Technicians remove this lid to service a rack-mounted controller. Datum in mm: x from the middle, y back from the front panel's rear face, z up from that panel's lower edge.
- It closes the top between two side walls: inner faces x ±114.5, top edges z 42.8, rear end y 175.
- M3 screws come through the walls at y 30 and 145, z 34.8, heads flush outside.
- The walls' front tabs reach z 36 and bend inward within y 2.8; their nuts reach out to x ±112.
- The rear panel's top edge is at z 41, its side ears end at z 28.
- A power supply below reaches z 34.6 and needs air above it.
- M4 earth point underneath at x −100, y 55; a 38 x 26 label on top at x −89.5, y 157.5.
- A hand presses anywhere with 100 N.
- Nothing above z 43.6; wiped with isopropanol.
- Make 60 a year.

The lid has to lie flush between the walls and still carry a hand, so I bend it from 1.52 mm DC01 steel and powder coat it.

Two skirts, 14 mm deep, run down inside the walls with 0.3 mm of play for the coat and bend scatter. Each has two 4.2 mm holes for M3 clinch nuts, so the screws come in from the side and nothing stands on top. The skirts end at z 28.8, 0.8 mm above the rear panel's ears. They start at y 4, behind the bends of the front tabs, and clear the tab nuts.

The front edge has no screw of its own, so a lip stiffens it. At 6.2 mm the lip ends 0.6 mm above the tabs.

Coated all over and held only by its screws, the lid would have no sure path to earth. So an M4 x 10 stud is welded on underneath at x −100, y 55 before coating, with its thread and flange masked, because paint there would cut the lid off from earth. The stud ends at z 31.3, beside the supply, which begins at x −69.5.

The top is a plain flat sheet: it gives the label its seat, is easy to wipe and leaves 6.7 mm of air over the supply.

CAD program (CadQuery, mm):

```python
"""Cover; x and y are the brief's, but z = 0 is the top face, at z 42.8 in the brief."""

import math

import cadquery as cq

PANEL_H = 43.6
MID = PANEL_H / 2
BODY_W, BODY_H, DEPTH = 232, 42, 175
SHEET = 1.52
BEND_R = 1.3
BEND = BEND_R + SHEET
PLAY = 0.3  # two coats of powder and the scatter of a bend
TOP = MID + BODY_H / 2
INNER = BODY_W / 2 - SHEET - PLAY  # half the width of cover and rear panel
SIDES = (-1, 1)
CLINCH_HOLE = 4.2
SKIRT_H, SKIRT_FROM, COVER_LIP_H = 14, 4, 6.2  # the cover's front corners are relieved between lip and skirts
COVER_SCREWS = [(y, TOP - 8) for y in (30, DEPTH - 30)]  # y, z on each side
COVER_EARTH_AT = (-100, 55)
EARTH_STUD = ((5.5, 1), (4, 10))  # flange and M4 thread: diameter, reach below the sheet
DOWN = (0, 0, -1)
FRONT = (0, -1, 0)


def flange(corner, out, up, width, height):
    """A square bend with its leg; corner is the middle of the outside corner line."""
    plane = cq.Plane(origin=corner, xDir=out, normal=cq.Vector(*out).cross(cq.Vector(*up)))
    k = math.sqrt(0.5)
    return (
        cq.Workplane(plane)
        .moveTo(-BEND, 0)
        .threePointArc((-BEND + k * BEND, BEND - k * BEND), (0, BEND))
        .lineTo(0, height)
        .lineTo(-SHEET, height)
        .lineTo(-SHEET, BEND)
        .threePointArc((-BEND + k * BEND_R, BEND - k * BEND_R), (-BEND, SHEET))
        .close()
        .extrude(width / 2, both=True)
    )


start = PLAY + BEND
middle, length, width = (DEPTH + start) / 2, DEPTH - start, 2 * (INNER - BEND)
cover = (
    cq.Workplane("XY")
    .box(width, length, SHEET, centered=(True, True, False))
    .translate((0, middle, -SHEET))
    .union(flange((0, PLAY, 0), FRONT, DOWN, width - 2 * PLAY, COVER_LIP_H))
)
for s in SIDES:
    cover = cover.union(
        flange((s * INNER, (DEPTH + SKIRT_FROM) / 2, 0), (s, 0, 0), DOWN, DEPTH - SKIRT_FROM, SKIRT_H)
    )
for d, reach in EARTH_STUD:  # welded on before coating, flange and thread masked
    cover = cover.union(cq.Workplane("XY", origin=(*COVER_EARTH_AT, -SHEET)).circle(d / 2).extrude(-reach))
holes = (
    cq.Workplane("YZ")
    .pushPoints([(y, z - TOP) for y, z in COVER_SCREWS])
    .circle(CLINCH_HOLE / 2)
    .extrude(BODY_W, both=True)
)

result = cover.cut(holes)
```
